The gyroscope on a quadcopter's control board must not feel the motors, so the board needs a soft mount at each corner. Heights are from the metal plate below.

The board is 1 mm thick, with its underside to sit at 2.0. Its corner holes are 3.6 across and open to the board's corner through a 2.4 mm gap. A brass tube, 2.8 across and 3.5 long, stands on the plate in the middle of each hole. A flat boss 4 mm across is screwed down onto the tube and carries the clamping load.

The board weighs about 5 g and may not rattle. Motors turn at 260 to 273 Hz in a hover and faster under power. 48,000 a year, four in each aircraft.

The brass tube takes the screw's force, so the rubber only has to locate the board. That allows a soft silicone of 50 Shore A, pressed in a mould.

Its waist is 3.6 across, to fill the hole, and its bore is 2.8, to fit the tube, which leaves 0.4 mm of rubber between metal and board. The lower flange is 4.4 across and 2.2 high and sets the board's height. The waist is soft enough to squeeze in through the 2.4 mm gap at the corner.

Above the board the rubber stands up to 3.8, while the boss stops at 3.5. Closing the screw squeezes the two flanges by 0.3 of their 2.8 mm, about 11%, so the board can't rattle. The upper flange tapers back to 3.6 at its top. The lower flange takes about 0.2 of the squeeze, so a flange 2.0 high would let the board settle at 1.8. At 2.2 high it holds the board at 2.0.

By itself, the mount doesn't keep the motors from the gyroscope. This silicone has a modulus of about 2.5 MPa, and the ring of lower flange under the board, less the gap at the corner, is 4.0 mm² and 2.2 high: 2.5 × 4.0 / 2.2 = 4.5 N/mm. Four of them under 5 g give a natural frequency of √(18,000 / 0.005) / 2π, about 300 Hz, and the upper flanges raise it. Rubber isolates only above 1.4 times that, 420 Hz at best, so the 260 to 273 Hz of a hover comes through amplified. To let only half of it through, the natural frequency would have to come down to 260 / √3, or 150 Hz. For that each corner would have to be (300 / 150)², or four times, softer without the upper flanges, and more with them, but 20 Shore A is only three to four times softer. So the flight software's designer is asked for a notch filter for each motor, which follows its speed from 100 Hz up to full throttle, since the motors drop well below hover speed when the throttle is cut. The rubber then deals only with the buzz well above its natural frequency.

The model, in build123d:

```python
"""Grommet."""

from build123d import *

LEAD_IN = 0.3
FRAME_T = 3
BOARD_T = 1
BOARD_Z = 5
BOARD_HOLE = 3.6
SPACER_D = 2.8
SPACER_L = 3.5
BOSS_Z = FRAME_T + SPACER_L
GROMMET_D, GROMMET_TOP = 4.4, BOSS_Z + 0.3  # the bosses squeeze its flanges by 11%
SETTLING = 0.2  # the lower flange's share of that squeeze, by which it is made higher


def outline(points, plane=Plane.XY, radius=0):
    """A polygon on a plane, facing along the plane's normal."""
    turn = sum(a[0] * b[1] - b[0] * a[1] for a, b in zip(points, [*points[1:], points[0]]))
    with BuildSketch(plane) as sketch:
        Polygon(*(points if turn > 0 else points[::-1]), align=None)
        if radius:
            fillet(sketch.vertices(), radius)
    return sketch.sketch


under, over, top = BOARD_Z + SETTLING - FRAME_T, BOARD_Z + SETTLING + BOARD_T - FRAME_T, GROMMET_TOP - FRAME_T
with BuildPart() as grommet:
    revolve(outline([(SPACER_D / 2, 0), (GROMMET_D / 2, 0), (GROMMET_D / 2, under), (BOARD_HOLE / 2, under), (BOARD_HOLE / 2, over),
                     (GROMMET_D / 2, over), (GROMMET_D / 2, over + LEAD_IN), (BOARD_HOLE / 2, top), (SPACER_D / 2, top)], Plane.XZ), Axis.Z)

result = grommet.part
```
